This wall closes the back of a rack case at y 175 and slides on from behind over soldered jacks. Datum: front bottom centre, x right, y back, z up, mm. It fits between sides with inner faces at x ±218.8, screwed M3 at y 168, z 9.3 and 34.3, and onto a floor at z 1.2, screwed from below at x ±50, ±150, y 167. The sides' top flanges reach inward to x ±207 at z 41.2 to 42.4. The cover's top spans z 42.4 to 43.6 and ends at y 164.5; its M3 screws come down at x 0, ±165, y 158.5, and two tabs at x ±32 to ±104 run on beneath to y 168.5. Jacks of 111 x 25.3 at (x,z) (114,22.25) and 32 x 13 at (-197.4,16.1) need 0.5 round them for spring contacts, which must touch bare metal at the windows' edges. Two snap-in mains inlets, 18.4 x 32.4 with 2.8 corners, sit at x 181.5 and 204.5, z 22.4, and grip 1.4. Cords push 60 N and pull 50 N; a hand presses 100 N down. Yearly need: 3,000.

The inlets' 1.4 mm grip settles the sheet: 1.2 mm galvanised steel plus powder on both faces. It is turret-punched and brake-bent.

Folds on all four edges stiffen a wall that is one quarter windows. A 13 mm lip lies on the floor and 12 mm flanges stand inside the sides with 0.2 mm of play; both have 4.2 mm holes for pressed-in M3 nuts. The top lip lies level with the cover and starts 0.5 mm behind its edge.

The cover must be held both up and down at this joint. The lip stays flat above the cover's two tabs. Between and beside them, three ledges step down one thickness and run 12 mm forward of the lip, under the cover, each with an M3 nut. Relief slits free the ledges for pressing.

Jack windows leave 0.5 mm all round, inlet windows 0.2 mm. The jack windows' edges are masked from the powder, which would insulate the spring contacts. The strip between the serial window and the nearer inlet is then only 2.1 mm wide; the cord loads should be tested there.

The model, in CadQuery:

```python
"""Rear panel."""

from math import cos, radians, sin, tan
import cadquery as cq

W, D, H = 440, 175, 43.6
T, R = 1.2, 1                               # sheet and inside bend radius
BEND = R + T
RELIEF, SEAM = 1.3, 0.2                     # at the ends of flanges, and beside bends
PLAY = 0.5                                  # round sockets, and at the cover's sides and rear edge
FLANGE = 13                                 # the sides' top and front flanges
FOOT_LIP = 13
TOP_W, TOP_LIP = W - 2 * PLAY, 10
END_FLANGE, END_PLAY = 12, 0.2              # the rear panel's ends inside the sides
TAB_X = 68
TAB_W = 72
TABS = [(s * TAB_X - TAB_W / 2, s * TAB_X + TAB_W / 2) for s in (-1, 1)]
LEDGE_LAP = 12                              # the lip's ledges under the cover, between tabs and flanges
LEDGES = [(a + RELIEF, b - RELIEF) for a, b in ((FLANGE - W / 2, TABS[0][0]), (TABS[0][1], TABS[1][0]), (TABS[1][1], W / 2 - FLANGE))]
JOGGLE, SLIT = 13, 6.2                      # ledges step down one thickness by a long ramp between relief slits
JOGGLE_FLAT = (T - (2 * R + T) * (1 - cos(radians(JOGGLE)))) / sin(radians(JOGGLE))
JOGGLE_RUN = (2 * R + T) * sin(radians(JOGGLE)) + JOGGLE_FLAT * cos(radians(JOGGLE))
LIP_END = D - TOP_LIP
COVER_END = LIP_END - PLAY
CLINCH_M3 = 4.2
STANDOFF = 8
SCREW_ROWS = (H / 2 - 12.5, H / 2 + 12.5)
END_SCREW_Y = D - 7
FLOOR_SCREW_XS, FLOOR_SCREW_Y = (-150, -50, 50, 150), D - 8
LEDGE_SCREWS = [(x, COVER_END - 6) for x in (-165, 0, 165)]
BOARD_T = 1.6
DECK = STANDOFF + BOARD_T
SERIAL = (114, 111, 25.3)                   # x, width, height
NETWORK = (-197.4, 32, 13)
INLET_XS, INLET_Z, INLET_PLAY = (204.5, 181.5), 22.4, 0.2
INLET_BODY = (18.4, 32.4)
INLET_CORNER = 2.8
REAR_WINDOWS = [(x, DECK + h / 2, w + 2 * PLAY, h + 2 * PLAY, PLAY) for x, w, h in (SERIAL, NETWORK)]
REAR_WINDOWS += [(x, INLET_Z, INLET_BODY[0] + 2 * INLET_PLAY, INLET_BODY[1] + 2 * INLET_PLAY, INLET_CORNER + INLET_PLAY) for x in INLET_XS]


def bent(workplane, *corners):
    """The section of a bent sheet, from the corners of its middle line."""
    points = [cq.Vector(*corner) for corner in corners]
    ways = [(b - a).normalized() for a, b in zip(points, points[1:])]
    faces = []
    for shift in (T / 2, -T / 2):
        offsets = [cq.Vector(-way.y, way.x) * shift for way in ways]
        face = [points[0] + offsets[0]]
        for i, corner in enumerate(points[1:-1]):
            setback = (R + T / 2) * tan(ways[i].getAngle(ways[i + 1]) / 2)
            face.append(corner - ways[i] * setback + offsets[i])
            face.append(corner + ways[i + 1] * setback + offsets[i + 1])
        face.append(points[-1] + offsets[-1])
        faces.append(face)
    outline = faces[0] + faces[1][::-1]
    section = workplane.moveTo(outline[0].x, outline[0].y)
    for i, point in enumerate(outline[1:], 1):
        if i % 2 == 0 and i != len(faces[0]):   # every other point ends a bend
            section = section.tangentArcPoint((point.x, point.y), relative=False)
        else:
            section = section.lineTo(point.x, point.y)
    return section.close()


half, back = W / 2 - T - END_PLAY, D - T / 2

# wall with its foot lip and top lip
panel = bent(
    cq.Workplane("YZ"),
    (D - FOOT_LIP, 1.5 * T), (back, 1.5 * T), (back, H - T / 2), (LIP_END, H - T / 2),
).extrude(half - BEND - SEAM, both=True)
panel = panel.union(
    cq.Workplane(origin=(0, LIP_END, H - T))
    .box(TOP_W, TOP_LIP - BEND - SEAM, T, centered=(True, False, False))
)

# ledges that step down behind the lip's edge, and run on past it
knee = (R + T / 2) * tan(radians(JOGGLE / 2))
for start, end in LEDGES:
    slit = (
        cq.Workplane(origin=((start + end) / 2, LIP_END, H - T))
        .box(end - start + 2 * RELIEF, SLIT, T, centered=(True, False, False))
    )
    ledge = bent(
        cq.Workplane("YZ", origin=(start, 0, 0)),
        (LIP_END + SLIT, H - T / 2),
        (LIP_END + JOGGLE_RUN - knee, H - T / 2),
        (LIP_END + knee, H - 1.5 * T),
        (LIP_END - LEDGE_LAP, H - 1.5 * T),
    ).extrude(end - start)
    panel = panel.cut(slit).union(ledge)

# end flanges
panel = panel.union(
    bent(
        cq.Workplane(origin=(0, 0, BEND + RELIEF)),
        (T / 2 - half, D - END_FLANGE), (T / 2 - half, back), (half - T / 2, back), (half - T / 2, D - END_FLANGE),
    ).extrude(H - 2 * (BEND + RELIEF))
)

# windows
for x, z, width, height, corner in REAR_WINDOWS:
    panel = panel.cut(
        cq.Workplane("XZ", origin=(x, D, z))
        .rect(width, height)
        .extrude(T)
        .edges("|Y")
        .fillet(corner)
    )

# clinch holes in the foot lip, the ledges and the end flanges
panel = panel.cut(
    cq.Workplane(origin=(0, 0, T))
    .pushPoints([(x, FLOOR_SCREW_Y) for x in FLOOR_SCREW_XS])
    .circle(CLINCH_M3 / 2)
    .extrude(T)
)
panel = panel.cut(
    cq.Workplane(origin=(0, 0, H - 2 * T))
    .pushPoints(LEDGE_SCREWS)
    .circle(CLINCH_M3 / 2)
    .extrude(T)
)
panel = panel.cut(
    cq.Workplane("YZ")
    .pushPoints([(END_SCREW_Y, z) for z in SCREW_ROWS])
    .circle(CLINCH_M3 / 2)
    .extrude(W / 2, both=True)
)

result = panel
```
